The right-hand end of our card feeder shows a joint between two painted boxes, and I'd like it hidden. Heights are from the bench.

The lower box is the plinth, 316 mm deep, from 6 to 65 high, with its two bottom corners rounded 30 mm. The upper box is the card bin, equally deep, from 65 to 218. Their end faces are flush and flat, up to the bin's upright corners, which are rounded 3 mm. Long cards stick out over the bin's top edge, so nothing may stand above 218. The bin is unscrewed and lifted off the plinth for service, and the cover has to allow that. There is no load except hands and the odd knock. The machine has 1.1 m of bench and already takes 976 mm, so stay thin. 60 a year.

One flat sheet over both boxes hides the joint and adds the least width. I cut it from 1 mm black ABS on a router, not by laser: under a laser ABS melts at the edge and gives off hydrogen cyanide. The colour goes right through, so it needs no paint and a scratch shows little. The machine grows to 977 mm.

The outline follows the two boxes: 316 deep and 212 high, with 30 mm radii at the bottom corners. Its top edge ends level with the bin at 218, so long cards pass over it.

There are no holes. It is glued to the bin only and hangs in front of the plinth, so the two still come apart when the bin is lifted. The bonded area is 153 mm high and 310 deep, between the bin's rounded corners, plenty for a sheet that weighs about 70 g.

The model, in OpenSCAD:

```openscad
// Bin end cover.

$fn = 96;

MODULE_D = 316;
BELLY_Z = 6;
BELLY_R = 30;
BIN_TOP = 218;
END_COVER_T = 1;

module face() {
    hull() {
        for (side = [-1, 1])
            translate([side * (MODULE_D / 2 - BELLY_R), BELLY_Z + BELLY_R])
                circle(r = BELLY_R);
        translate([-MODULE_D / 2, BELLY_Z + BELLY_R])
            square([MODULE_D, BIN_TOP - BELLY_Z - BELLY_R]);
    }
}

rotate([90, 0, 90])
    linear_extrude(height = END_COVER_T)
        face();
```
